A toy robot's chest has push keys over a rubber dome mat. This is one of them.

Datum: x from the robot's middle, y up from the floor, z forward from the torso's seam, in mm.

- The chest window has corners (5.6, 162.5), (19, 163.2), (19.2, 174) and (6, 173.8), with radii of 3, 3, 2.5 and 2.5. It widens slightly toward the front.
- The frame round the window has a flat back at z = 20 and is 1.7 wide. The chest's curved face lies near z = 29.
- The dome's top is 4 across, at (12.4, 168.4, 18.4). It travels 1.0.
- The key goes in from behind and must never come out forwards or jam.
- The next window starts 2.8 away; behind the frame, this key may use up to half of that gap.
- A child may press with 20 N.
- Indoor use; 100,000 a year.

The key has to slide freely in a sloping-faced window, stay captive and press one small dome.

It is injection-moulded ABS. The sides stand 0.2 mm inside the window at the frame and taper forwards, so clearance only grows. A flange 1 mm thick reaches 0.9 mm past the window's edge and stops on the frame's back. Two such flanges side by side still leave 1 mm between them.

The face follows the chest's curve and stands 1 mm proud, equal to the travel, so a fully pressed key ends flush instead of sinking under the finger. A solid block about 11 mm deep would sink and cool slowly, so it is cored from behind to a 1.4 mm face and 1.1 mm sides.

A stem, 2 mm across at its tip, runs from the face down to z = 18.4, where it meets the dome. Under 20 N it carries 20 / 3.14 = 6.4 MPa.

The model, in CadQuery:

```python
"""Left inner lower key."""

import math
import cadquery as cq

SHELL_DRAFT = 2.0
RIB_DRAFT = 0.6
PLAY = 0.2
# A row is (station, rim from, rim to, height above the seam, fullness at each rim, place of the crown).
TORSO = (
    (93.5, -9, 9, 13, 2.6, 2.6, 0.5),
    (99, -14, 14, 16, 2.6, 2.6, 0.5),
    (105, -21, 21, 18.5, 2.6, 2.6, 0.5),
    (112, -29.5, 29.5, 20.5, 2.6, 2.6, 0.5),
    (122, -34.5, 34.5, 21.5, 2.6, 2.6, 0.5),
    (138, -32.5, 32.5, 23, 2.6, 2.6, 0.5),
    (145, -33.5, 33.5, 24.5, 2.5, 2.5, 0.5),
    (152, -37, 37, 26.5, 2.4, 2.4, 0.5),
    (160, -45, 45, 28, 2.3, 2.3, 0.5),
    (168, -54, 54, 28.5, 2.3, 2.3, 0.5),
    (176, -57.3, 57.3, 28.5, 2.5, 2.5, 0.5),
    (190, -57.3, 57.3, 28, 2.7, 2.7, 0.5),
    (202.5, -57, 57, 27, 2.7, 2.7, 0.5),
)
# An end is (length over which it closes, fullness, corner radius at each rim).
START = (7, 2.4, 4, 4)
END = (20, 2.5, 7, 7)
SHOULDERS = 3.6
STEP = 4
PANEL_STEP = 0.7
WINDOW = ((5.6, 162.5, 3), (19, 163.2, 3), (19.2, 174, 2.5), (6, 173.8, 2.5))  # outline of the window
STEM = (12.4, 168.4)
KEY_PROUD = 1.0
KEY_SEAT = 20
KEY_FLANGE = 1.0
DOME_TOP = 18.4


def sin(degrees):
    return math.sin(math.radians(degrees))


def cos(degrees):
    return math.cos(math.radians(degrees))


def tan(degrees):
    return math.tan(math.radians(degrees))


def row_at(rows, station):
    """The row at a station, on curves that pass through the given rows and never overshoot them."""
    k = min(max(sum(r[0] <= station for r in rows) - 1, 0), len(rows) - 2)
    span = rows[k + 1][0] - rows[k][0]
    t = min(max((station - rows[k][0]) / span, 0), 1)

    def rate(i, j):
        i = min(max(i, 0), len(rows) - 2)
        return (rows[i + 1][j] - rows[i][j]) / (rows[i + 1][0] - rows[i][0])

    def slope(i, j):
        a, b = rate(i - 1, j), rate(i, j)
        return 2 * a * b / (a + b) * span if a * b > 0 else 0

    return [
        (1 - t) ** 2 * ((1 + 2 * t) * rows[k][j] + t * slope(k, j))
        + t * t * ((3 - 2 * t) * rows[k + 1][j] + (t - 1) * slope(k + 1, j))
        for j in range(1, 7)
    ]


def hull(inset):
    """The skin of the torso above its seam, smaller all round by inset."""
    first, last, under = TORSO[0][0] + inset, TORSO[-1][0] - inset, 2.0

    def profile(station):
        near = [(row_at(TORSO, station + inset * sin(a)), inset * cos(a)) for a in range(-60, 61, 15)]
        inner, outer = (min, max) if inset > 0 else (max, min)
        low, high = outer(r[0] + d for r, d in near), inner(r[1] - d for r, d in near)
        height = inner(r[2] - d for r, d in near) + under
        for gap, (length, full, *corners) in ((station - first, START), (last - station, END)):
            height *= (1 - max(1 - max(gap, 0) / (length - inset), 0) ** full) ** (1 / full)
            cut = [r - math.sqrt(max(r * r - max(r - gap, 0) ** 2, 0)) for r in (max(c - inset, 1) for c in corners)]
            low, high = low + cut[0], high - cut[1]
        return station, low, high, max(height, 0.3)

    def section(station, low, high, height):
        *fullness, crown = row_at(TORSO, station)[3:]
        crown = low + crown * (high - low)
        points = []
        for rim, full, turns in zip((low, high), fullness, (range(6), range(6, -1, -1))):
            k = (8 * 0.5 ** (1 / full) - 4) / 3
            for t in (i / 6 for i in turns):
                out, up = ((1 - u) ** 3 + 3 * u * (1 - u) ** 2 + 3 * k * u * u * (1 - u) for u in (t, 1 - t))
                z = height * up - under
                lean = tan(SHELL_DRAFT) * z
                a = crown + (rim - crown - math.copysign(lean, rim - crown)) * out
                s = station - lean * (2 * station - first - last) / (last - first)
                s += SHOULDERS * (a / TORSO[-1][2]) ** 2 * max(1 - (last - station) / END[0], 0) ** 2
                points.append(cq.Vector(a, s, z))
        return cq.Wire.assembleEdges([cq.Edge.makeSpline(points, parameters=list(range(13)))])

    eased = [(1 - cos(180 * (1 - cos(180 * k / 240)) / 2)) / 2 for k in range(241)]
    fine = [profile(first + (last - first) * t) for t in eased]
    run = [0]
    for a, b in zip(fine, fine[1:]):
        run.append(run[-1] + math.hypot(b[0] - a[0], max(abs(v - u) for u, v in zip(a[1:], b[1:]))))
    count = round(run[-1] / STEP)
    sections = []
    for reach in (run[-1] * k / count for k in range(count + 1)):
        i = min(sum(r <= reach for r in run) - 1, len(run) - 2)
        t = (reach - run[i]) / (run[i + 1] - run[i])
        sections.append(section(*(u + (v - u) * t for u, v in zip(fine[i], fine[i + 1]))))
    return cq.Workplane(obj=cq.Solid.makeLoft(sections)).faces("%BSPLINE").val()


def outline(corners, grow, z):
    """A closed wire through corners (x, y, radius), counter-clockwise, larger all round by grow."""
    points = [cq.Vector(x, y, 0) for x, y, _ in corners]
    bends = []
    for before, here, after, corner in zip(points[-1:] + points[:-1], points, points[1:] + points[:1], corners):
        come, go = (here - before).normalized(), (after - here).normalized()
        turn = come.getAngle(go)
        here = here + (come + go).cross(cq.Vector(0, 0, 1)) * (grow / (1 + come.dot(go)))
        radius = corner[2] + grow
        lead = radius * math.tan(turn / 2)
        middle = here + (go - come).normalized() * (radius * (1 / math.cos(turn / 2) - 1))
        bends.append((here - come * lead, middle, here + go * lead))
    wire = cq.Workplane("XY", origin=(0, 0, z)).moveTo(bends[-1][2].x, bends[-1][2].y)
    for begin, middle, finish in bends:
        wire = wire.lineTo(begin.x, begin.y).threePointArc((middle.x, middle.y), (finish.x, finish.y))
    return wire.close()


def prism(corners, tip, root, grow):
    """An outline drawn along Z. It has its size at the key's seat, and widens toward its root."""
    wires = [outline(corners, grow + tan(RIB_DRAFT) * (KEY_SEAT - z), z).val() for z in (root, tip)]
    return cq.Solid.makeLoft(wires, True)


def post(place, d, tip, root):
    """A round boss or core pin along Z: d across at its tip, wider toward its root."""
    length = root - tip
    return cq.Solid.makeCone(d / 2, d / 2 + length * tan(RIB_DRAFT), length, cq.Vector(*place, tip), cq.Vector(0, 0, 1))


def below(solid, skin):
    """The part of a solid that lies under a skin."""
    return cq.Workplane(obj=min(solid.split(skin).Solids(), key=lambda s: s.Center().z))


# A hollow key whose face follows the chest; its flange lies behind the window and its stem on a dome of the mat.
top = KEY_PROUD + PANEL_STEP
flange = outline(WINDOW, 0.9, KEY_SEAT - KEY_FLANGE).extrude(KEY_FLANGE)
hollow = below(prism(WINDOW, 40, KEY_SEAT - 2, -PLAY - 1.1), hull(1.4 - top)).cut(
    cq.Workplane(obj=post(STEM, 2.2, DOME_TOP - 1, 40))
)

result = (
    below(prism(WINDOW, 40, KEY_SEAT - 0.5, -PLAY), hull(-top))
    .union(flange)
    .cut(hollow)
    .union(cq.Workplane(obj=post(STEM, 2.0, DOME_TOP, KEY_SEAT)))
)
```
